A small brushed motor drives the gears of a model-car servo at up to 8,500 rpm, and this pinion sits on its shaft. The shaft is 2 mm thick, with a knurl of 2.04 mm over the last 3.5 mm. An acetal wheel with 48 teeth of module 0.4, shifted by −0.4, runs on 11.6 mm centres; from the shaft's end it reaches 2.9 mm towards the motor. Stall puts 9 N on the teeth. The motor is fitted with the pinion already on, through a 6.5 mm hole. Fifty a year, in greased surroundings of up to 65 °C.

At module 0.4 the centres ask for 58 teeth in all, so the pinion gets 10, shifted by +0.4 to match the wheel. Its tips measure 5.12 mm and pass the 6.5 mm hole with 0.7 mm a side.

The load is 9 N, so hard steel isn't needed. Brass C360 is turned, reamed and hobbed quickly, and runs quietly against acetal at this speed. It also gives way to the shaft's knurl: the 2 mm bore is pressed over crests of 2.04 mm, and needs no screw or glue.

A set screw would have no place anyway, with 0.66 mm of wall between bore and tooth root.

The face is 3.5 mm, as long as the knurl. The bore's edges are broken by 0.3 mm at each end, so 2.9 mm of the knurl holds; 9 N at the teeth's 2 mm radius is 18 N at the shaft's surface, or about 1 N/mm² over that length. The face covers the wheel up to 2.9 mm with 0.6 mm to spare.

The part in build123d (millimetres):

```python
"""Motor pinion."""

from collections import namedtuple
from math import acos, cos, pi, radians, sin, tan
from build123d import *

EDGE_BREAK = 0.3
Gear = namedtuple("Gear", "module teeth shift face backlash")
PRESSURE_ANGLE, SHIFT = 20, 0.4
PINION_BACKLASH = 0.02
MOTOR_PINION = Gear(0.4, 10, SHIFT, 3.5, PINION_BACKLASH)
GEAR_BREAK = 0.2
MOTOR_SHAFT_D = 2


def tip_d(gear):
    return gear.module * (gear.teeth + 2 + 2 * gear.shift)


def root_d(gear):
    return tip_d(gear) - 4.5 * gear.module


def half_section(points):
    """A lathe section from (radius, z) corners."""
    with BuildSketch(Plane.XZ) as section:
        with BuildLine():
            Polyline(*points, close=True)
        make_face()
    return section.sketch


def tooth_gaps(gear, z=0):
    """All the gaps of an involute gear on the plane z; a tooth stands on +X."""
    alpha = radians(PRESSURE_ANGLE)
    base, root, out = gear.module * gear.teeth / 2 * cos(alpha), root_d(gear) / 2, tip_d(gear) / 2 + 0.1 * gear.module
    at_base = (pi / 2 - 2 * gear.shift * tan(alpha) + gear.backlash / gear.module) / gear.teeth - (tan(alpha) - alpha)

    def flank(r, side):
        roll = acos(min(base / r, 1))
        angle = at_base + tan(roll) - roll
        return r * cos(angle), side * r * sin(angle)

    start = max(base, root)
    radii = [start + (out - start) * (k / 5) ** 1.5 for k in range(6)]
    with BuildSketch() as gap:
        with BuildLine():
            for side in (-1, 1):
                Spline(*[flank(r, side) for r in radii])
                if base > root:
                    Line(flank(root, side), flank(base, side))
            ThreePointArc(flank(root, -1), (root, 0), flank(root, 1))
            ThreePointArc(flank(out, -1), (out, 0), flank(out, 1))
        make_face()
    with BuildSketch(Plane.XY.offset(z)) as gaps:
        with PolarLocations(0, gear.teeth, start_angle=180 / gear.teeth):
            add(gap.sketch)
    return gaps.sketch


def wheel_section(gear, bore):
    r, b, t, c, w = tip_d(gear) / 2, bore / 2, GEAR_BREAK, EDGE_BREAK, gear.face
    return [(b + c, 0), (r - t, 0), (r, t), (r, w - t), (r - t, w), (b + c, w), (b, w - c), (b, c)]


gear = MOTOR_PINION
section = wheel_section(MOTOR_PINION, MOTOR_SHAFT_D)

with BuildPart() as part:
    revolve(half_section(section), Axis.Z)
    extrude(tooth_gaps(gear), amount=gear.face, mode=Mode.SUBTRACT)

result = part.part
```
